A quadcopter's arm carries a motor at its end, a folding leg on its underside and that leg's push rod inside. With u measured from the craft's centre, two plates 10 mm apart clamp it up to u 87.5, with M2 bolts at u 44 and 50.5, 2.4 mm off the middle; a root fitting's shoulder stands at u 39, M3 bolts hold the motor's mount at u 160 and 168, and a motor screw's head begins at u 172.6. Inserts bonded in the bore at both ends keep these bolts from crushing the tube. The leg's brackets locate on 2.48 mm pins in both flanks at u 145.5 ± 4.6, 1.4 mm below the centre line. There a rod end 4 mm wide and 13.4 long drops in from below and is joined to the rod by 2 mm spring pins, pressed in through the bracket pins' holes; a 2 mm key must reach the rod close outside the plates. Loads are 6 N up at u 185 or 11 N up at u 178; 4,000 a year.

Bending, and room for a rod inside, both point to a closed tube. I take 10 mm square phenolic laminate tube with a 1 mm wall, which fits the plates' gap directly; saw it to 133.5 mm (+0, −0.3), from u 39 to 172.5, since the motor screw's head begins only 0.1 mm beyond, and mill the openings.

Every opening is closed, so both ends remain whole sections. The rod end's slot, 15.4 × 4.4 mm, gives it 1 mm at each end and 0.2 at each side. The key's window is 2.5 × 5 mm at u 89, just clear of the plates.

That window is the worst place: 11 N × 89 mm on a section modulus of 65 mm³ gives 15 MPa, which the laminate carries easily.

The four pin holes are reamed to 2.5 mm, since they alone set the leg's position. Bolt holes are 2.2 and 3.2 mm. A 2 mm hole also crosses the flanks at u 131.5.

CAD program (FreeCAD, mm):

```python
"""Arm tube, drawn upside down: x is u, and z runs from the centre line toward the leg's side."""

import FreeCAD as App
import Part
from FreeCAD import Vector

M2_CLEAR = 2.2
M3_CLEAR = 3.2
TUBE, TUBE_WALL, TUBE_EDGE = 10, 1, 0.5
FACE = TUBE / 2
BORE_HALF = FACE - TUBE_WALL
ROOT_BOLTS, ROOT_BOLT_V = (44, 50.5), -2.4  # beside the push rod
SMALL_HOLE = 2
TUBE_FROM, TUBE_TO = 39, 172.5
FLANK_HOLE_U, TUBE_WINDOW_U, TUBE_WINDOW, TUBE_WINDOW_R = 131.5, 89, (2.5, 5), 1.1
ROD_SLOT = (15.4, 4.4)  # closed, under the hinge
PAD_BOLTS = (160, 168)
HINGE_U = 145.5
CHEEK_KEYS = [(-4.6, 1.4), (4.6, 1.4)]  # stepped pins between flank and cheek fix the hinge on the arm
KEY_HOLE = 2.5
FORK_PINS = [(HINGE_U + u, w) for u, w in CHEEK_KEYS]  # the rod end's pins, pressed in through the keys' holes
ROOT_HOLES = [(u, ROOT_BOLT_V) for u in ROOT_BOLTS]


def hole_z(u, v, diameter):
    return Part.makeCylinder(diameter / 2, 2 * TUBE, Vector(u, v, -TUBE), Vector(0, 0, 1))


def hole_y(u, w, diameter):
    return Part.makeCylinder(diameter / 2, 2 * TUBE, Vector(u, -TUBE, w), Vector(0, 1, 0))


def window(u, size):
    """Rounded cutter from the centre line out through the +z wall."""
    length, width = size
    box = Part.makeBox(length, width, TUBE, Vector(u - length / 2, -width / 2, 0))
    return box.makeFillet(TUBE_WINDOW_R, [e for e in box.Edges if e.BoundBox.ZLength > TUBE / 2])


length = TUBE_TO - TUBE_FROM
tube = Part.makeBox(length, TUBE, TUBE, Vector(TUBE_FROM, -FACE, -FACE))
tube = tube.makeFillet(TUBE_EDGE, [e for e in tube.Edges if e.BoundBox.XLength > length / 2])
bore = Part.makeBox(length + 2, 2 * BORE_HALF, 2 * BORE_HALF, Vector(TUBE_FROM - 1, -BORE_HALF, -BORE_HALF))
tube = tube.cut(bore)

cutters = [hole_z(u, v, M2_CLEAR) for u, v in ROOT_HOLES]
cutters += [hole_z(u, 0, M3_CLEAR) for u in PAD_BOLTS]
cutters.append(hole_y(FLANK_HOLE_U, 0, SMALL_HOLE))
cutters += [hole_y(u, w, KEY_HOLE) for u, w in FORK_PINS]  # reamed for the cheek keys
cutters.append(window(HINGE_U, ROD_SLOT))
cutters.append(window(TUBE_WINDOW_U, TUBE_WINDOW))
for cutter in cutters:
    tube = tube.cut(cutter)

result = tube
Part.show(result)
```
